Four disk drives slide into a cage at the front of a server blade. This part is the cage's inner wall; cooling air passes beneath it.

Datum: x from the blade's floor side, y from its front edge, z from its bottom.

- Drive carriers run from x = 29.8 upward. Spring fingers on them earth on this part's face.
- Eight dividers, 0.8 mm thick, stand on it with 8 mm tabs. At z = 13.6, 173.6, 208.4 and 368.4 the tabs are at y = 17.5, 50.5 and 91.5. At z = 91, 96.2, 285.8 and 291 they are at y = 37.5 and 73.5.
- The blade's walls offer seats at z = 2.6 and 379.4, with 2.6 mm holes at x = 21, y = 35 and 88.
- The front plate (y = -7 to -6) has windows at z = 13.4 to 173.8 and 208.2 to 368.6, with their lower edge at x = 28.6. Its flanges cover the wall seats' level back to y = 15.
- The dividers' tails pass down behind y = 103.
- Load: four drives with carriers, 11 N, when the blade lies flat.
- 30,000 a year.

With 11 N spread over the whole face, 1.0 mm sheet is ample. Galvanised steel also gives the spring fingers a conducting face without later plating. At this volume a progressive die makes it in one run.

The section is a shallow U. The web's face lies at x = 29.6, 0.2 mm under the carriers. Two flanges turn down to the wall seats, where two rivets a side hold them. They begin at y = 22, behind the front plate's own flanges. Ahead of that only the flat web runs on, drawn in to z = 7 and 375 to clear them.

Two broad tongues reach forward to y = -6.8 and lie on the lower edges of the front plate's windows, so the floor's front edge is carried too.

Twenty slots, 8.3 x 1 mm, take the dividers' tabs with 0.2 to 0.3 mm to spare. The web ends at y = 101.5, clear of the dividers' tails.

The model, in FreeCAD:

```python
"""Cage floor."""

import FreeCAD as App
import Part
from FreeCAD import Vector

HEIGHT = 382
T = 1
BEND_R = 1
MID = HEIGHT / 2
RIVET_HOLE = 2.6
DIMPLE_H = 1.6
FLANGE_Z = T + DIMPLE_H
CAGE_RIVETS = [(21, 35), (21, 88)]
LID_END, CAGE_X, CAGE_FRONT = 101.5, 29.6, -5.8
BAY_Z = [MID + z for z in (-138.7, -56.1, 56.1, 138.7)]
BAY_HALF = 38.7
OUTER_Z = [z + (-1, 1)[i % 2] * BAY_HALF for i, z in enumerate(BAY_Z)]
INNER_Z = [z - (-1, 1)[i % 2] * BAY_HALF for i, z in enumerate(BAY_Z)]
OUTER_TABS, INNER_TABS, TAB_W = (17.5, 50.5, 91.5), (37.5, 73.5), 8
PAIR_Z, PAIR_HALF = [(BAY_Z[0] + BAY_Z[1]) / 2, (BAY_Z[2] + BAY_Z[3]) / 2], 80.2
FACE_Y = -9
WALL = 2
PLATE_Y = FACE_Y + WALL

TAB_SLOTS = [(y, z) for ys, zs in ((OUTER_TABS, OUTER_Z), (INNER_TABS, INNER_Z)) for y in ys for z in zs]

X, Y = Vector(1, 0, 0), Vector(0, 1, 0)


def round_edges(box, radius, along, side):
    """Fillet the two edges of a box that run along one axis, on the given side."""
    edges = [
        e
        for e in box.Edges
        if abs(e.tangentAt(e.FirstParameter).dot(along)) > 0.99
        and (e.CenterOfMass - box.CenterOfMass).dot(side) > 0
    ]
    return box.makeFillet(radius, edges)


# Bent channel: the web and its two flanges
channel = Part.makeBox(CAGE_X - 15, LID_END - 22, HEIGHT - 2 * FLANGE_Z, Vector(15, 22, FLANGE_Z))
channel = round_edges(channel, BEND_R + T, Y, X)
inside = Part.makeBox(
    CAGE_X - T - 15, LID_END - 22, HEIGHT - 2 * (FLANGE_Z + T), Vector(15, 22, FLANGE_Z + T)
)
inside = round_edges(inside, BEND_R, Y, X)

# The web runs on to the front, past the flanges
web = Part.makeBox(
    T, 25 - (CAGE_FRONT + 2.5), HEIGHT - 14, Vector(CAGE_X - T, CAGE_FRONT + 2.5, 7)
)
web = round_edges(web, 1, X, -Y)

# these lie on the front plate
lips = []
for z in PAIR_Z:
    lip = Part.makeBox(
        T,
        -(PLATE_Y + 0.2),
        2 * (PAIR_HALF - 0.7),
        Vector(CAGE_X - T, PLATE_Y + 0.2, z - (PAIR_HALF - 0.7)),
    )
    lips.append(round_edges(lip, 0.6, X, -Y))

slots = [
    Part.makeBox(T, TAB_W + 0.3, 1, Vector(CAGE_X - T, y - (TAB_W + 0.3) / 2, z - 0.5))
    for y, z in TAB_SLOTS
]
rivet_holes = [Part.makeCylinder(RIVET_HOLE / 2, HEIGHT, Vector(x, y, 0)) for x, y in CAGE_RIVETS]

floor = channel.cut(inside).fuse([web] + lips).removeSplitter()
floor = floor.cut(slots + rivet_holes).removeSplitter()

result = floor
Part.show(result)
```
